An over-centre lever locks a folding drone arm, and this cross-pin is what the lever pulls on. It turns in two reamed 12 mm eyes in the lever's cheeks; each cheek is 7 mm wide, with 16 mm between them and 30 mm over both. A 6 mm stud passes through the pin midway, square to its axis, and must slide. A stack of disc springs, 14 mm across, sits round the stud between the pin and a nut, and presses on the pin with 2.5 kN whenever the latch is shut. The lever swings about 105° on the pin by hand, a few times a day, in pesticide and wash water. Production needs 2,400 a year.

This is a short beam carrying 2.5 kN in its middle. With supports 11.5 mm to each side and the load taken at the centre, the moment is 1,250 × 11.5 = 14.4 N m. The weakest section is the one that the stud's hole splits into two lobes, with about 45 mm³ of modulus, so the stress is near 320 MPa. That rules out soft stainless. I use 420 bar supplied tempered, with a yield of 600 MPa, which also stands the washing.

It is turned to 11.95 mm and 30 mm long, flush with the cheeks, with small chamfers. Flat and hole are milled in one set-up, so they are square to each other. The flat lies 4.5 mm from the axis and gives the springs a level seat. It is only 16 mm long, so both ends stay fully round in their eyes. The 6.1 mm hole lets the stud slide.

The part in CadQuery (millimetres):

```python
"""Latch barrel. The rod slides in it, and the disc springs stand on its flat."""

import cadquery as cq

LATCH_HALF = 15
BARREL_D = 12
BARREL_FLAT = 4.5
ROD_D = 6
LEVER_GAP = 16

BARREL_R = BARREL_D / 2 - 0.025


def barrel():
    return (
        cq.Workplane("XY")
        .circle(BARREL_R)
        .extrude(LATCH_HALF, both=True)
        .faces("<Z or >Z")
        .edges()
        .chamfer(0.5)
    )


flat = cq.Workplane("XY", origin=(BARREL_FLAT, 0, 0)).box(
    BARREL_D, 2 * BARREL_D, LEVER_GAP, centered=(False, True, True)
)
rod_hole = (
    cq.Workplane("YZ", origin=(BARREL_FLAT, 0, 0))
    .circle((ROD_D + 0.1) / 2)
    .extrude(-BARREL_D)
)

result = barrel().cut(flat).cut(rod_hole)
```
